Inside a 50 mm castor wheel, a core joins two ball bearings to a tread that is moulded round it.

Datum: wheel axis and middle plane.
- Bearings: two 608, 22 mm outside and 7 mm wide, with their outer faces 9.4 mm from the middle plane. Only their outer rings may be touched; the inner rings are 12.5 mm across and stand still.
- Tread: 50 mm across and 22 mm wide, a thermoplastic rubber on a polypropylene base. It must neither peel nor slip round.
- Fork legs: 15 mm from the middle plane.

Loads:
- 600 N standing, 400 N rolling at walking speed;
- 2.5 N m between tread and core when braked.

The bearings are pushed in by a bench press and must stay in without glue. The core may weigh 20 g at most. Rooms are dry to damp. 500,000 a year.

Polypropylene is the natural choice, because the tread's base fuses to it. The 9.4 cm³ core weighs about 8.5 g. It is injection moulded: the halves form faces and bearing seats, and two side slides the grooves under the tread.

Each seat tapers from 21.8 to 21.7 mm, so the 22 mm bearing sits 0.2 to 0.3 mm tight as moulded. A shoulder with a 19.5 mm bore stops the outer ring only. A bead of 21.4 mm at the mouth snaps over the bearing's edge.

The barrel is 27 mm across, which leaves 2.6 mm of wall round the seats and less than 4 mm at the shoulder. Two rings, 40 mm across and 2 mm thick, stand 3.3 mm either side of the middle and carry the tread. Flanges 34.6 mm across close it off at the sides.

For the braking torque, two cross ribs key the tread, so it doesn't rely on the fused joint alone. They lie in the parting plane of the slides.

The part in CadQuery (millimetres):

```python
"""Wheel core."""

from math import radians, tan
import cadquery as cq


def slope(angle):
    return tan(radians(angle))


CORE_R, RECESS_EDGE = 17.3, 15
CORE_HALF = 10.5
HUB_HALF = 10
BEARING_W = 7
RING_EDGE = 0.3
SEAT_D, SEAT_DRAFT, SEAT_LEAD, SHOULDER_D = 21.8, 0.5, 0.4, 19.5  # used as moulded, 0.2 to 0.3 tight
BEAD_D, BEARING_OUT = 21.4, 9.4  # a bead in each seat's mouth snaps over the bearing's edge
BARREL_R, FLANGE_T, RIB_R, RIB_T, RIB_Z, KEY_T, DRAFT = 13.5, 2.6, 20, 2, 3.3, 2, 2  # under the tread


def rounded(corners):
    """The face inside corners (u, v, radius)."""
    points = [(u, v) for u, v, _ in corners]
    sketch = cq.Sketch().polygon(points + points[:1])
    for u, v, radius in corners:
        if radius:
            sketch = sketch.reset().vertices(cq.selectors.NearestToPointSelector((u, v, 0))).fillet(radius)
    return sketch.reset()


def both_sides(half):
    """The face inside half an outline and its mirror image about the u axis."""
    return rounded(half + [(u, -v, radius) for u, v, radius in half[::-1] if v])


def turned(section):
    return cq.Workplane("XZ").placeSketch(section).revolve(360, (0, 0, 0), (0, 1, 0))


groove, seat = CORE_HALF - FLANGE_T, BEARING_OUT - BEARING_W
rib_root = RIB_T / 2 + (RIB_R - BARREL_R) * slope(DRAFT)
half = [(BARREL_R, RIB_Z - rib_root, 0.8), (RIB_R, RIB_Z - RIB_T / 2, 0.5), (RIB_R, RIB_Z + RIB_T / 2, 0.5), (BARREL_R, RIB_Z + rib_root, 0.8),
        (BARREL_R, groove - (CORE_R - BARREL_R) * slope(DRAFT), 0.8), (CORE_R, groove, 0), (CORE_R, CORE_HALF, 0),
        (RECESS_EDGE + CORE_HALF - HUB_HALF, CORE_HALF, 0), (RECESS_EDGE, HUB_HALF, 0), (BEAD_D / 2 + SEAT_LEAD, HUB_HALF, 0),
        (BEAD_D / 2, BEARING_OUT, 0), (SEAT_D / 2, BEARING_OUT - RING_EDGE, 0), (SEAT_D / 2 - BEARING_W * slope(SEAT_DRAFT), seat, RING_EDGE), (SHOULDER_D / 2, seat, 0), (SHOULDER_D / 2 - seat * slope(DRAFT), 0, 0)]

# two cross ribs key the tread
keys = (
    cq.Workplane("XY")
    .circle(CORE_R)
    .circle(BARREL_R - 1)
    .extrude(groove, both=True)
    .intersect(cq.Workplane("XY").box(KEY_T, 2 * RIB_R, 2 * groove))
)
core = turned(both_sides(half)).union(keys)

result = core
```
